Beside a sweeper's roller hangs a rubber flap that keeps dirt in. A strip has to press the flap's upper edge against a steel door. The datum is the middle screw.

- Three M5 nuts in the door, in a level row at −125, 0 and +125 mm.
- The flap is 3 mm thick and ends 10 mm above the row. Its holes are slots, 5.5 mm wide, that reach from the row 4 mm upward, so that it can be let down as it wears.
- The strip goes in with the door, through an arch 292 mm wide.
- The roller's end turns 8 mm from the flap's face. Strip and screw heads must both stay clear of it.
- Thrown grit and wet leaves; the flap is let down with a hand key.
- 200 are needed a year.

Clearance to the roller sets the thickness. With 3 mm of steel and a low button head of 2.75 mm, the stack is 5.75 mm and stays 2.25 mm off the roller's end. A 5 mm strip would leave a quarter of a millimetre.

The height follows from the flap's slots, which reach 6.75 mm above the screws' line. A strip 16 mm high covers 8 mm each way, so the rubber is gripped all round each slot and can't pull out past the screw.

It is 280 mm long, which leaves 6 mm at each end of the arch and goes 15 mm beyond the outer screws to hold the flap's corners. The holes are 5.5 mm, and the corners are rounded to 3 mm. I cut it flat from S235 by laser and zinc plate it, since grit would soon wear paint off its edges.

The model, in build123d:

```python
"""Side clamp."""

from functools import cache
from build123d import *

CLEAR = {3: 3.4, 4: 4.5, 5: 5.5, 6: 6.6, 8: 9, 10: 11, 12: 12.3, 16: 16.5, 22: 22.3}  # clearance holes, ISO 273; panel holes


def corners(wide, long, x=0, y=0):
    """The four corners of a rectangle about (x, y), anticlockwise."""
    return [(x + i * wide / 2, y + j * long / 2) for i, j in ((-1, -1), (1, -1), (1, 1), (-1, 1))]


ROLLER_D = 280
CLAMP_W = 16
CLAMP_T = 3
SIDE_FLAP_SCREWS = (-125, 0, 125)


def outline(points, plane=Plane.XY):
    """A flat outline, anticlockwise; a third number rounds that corner."""
    with BuildSketch() as sketch:
        Polygon(*[p[:2] for p in points], align=None)
        for u, v, radius in (p for p in points if len(p) > 2):
            fillet(sketch.vertices().sort_by_distance((u, v, 0))[0], radius)
    face = sketch.sketch.face()
    return plane * (face if face.normal_at().Z > 0 else -face)


def plate(wide, long, radius, x=0, y=0, plane=Plane.XY):
    """A rectangle with round corners."""
    return outline([(*p, radius) for p in corners(wide, long, x, y)], plane)


def holes(points, diameter, plane=Plane.XY, reach=15):
    """Holes square to a plane, as far as reach to each side of it."""
    add([Solid.make_cylinder(diameter / 2, 2 * reach, Plane(plane.from_local_coords((u, v, -reach)), plane.x_dir, plane.z_dir)) for u, v in points], mode=Mode.SUBTRACT)


ARCH_W = ROLLER_D + 12


def clamp_strip(long, screws):
    with BuildPart() as strip:
        extrude(plate(long, CLAMP_W, 3), amount=CLAMP_T)
        holes([(x, 0) for x in screws], CLEAR[5])
    return strip.part


@cache
def make_side_clamp():
    return clamp_strip(ARCH_W - 12, SIDE_FLAP_SCREWS)


result = make_side_clamp()
```
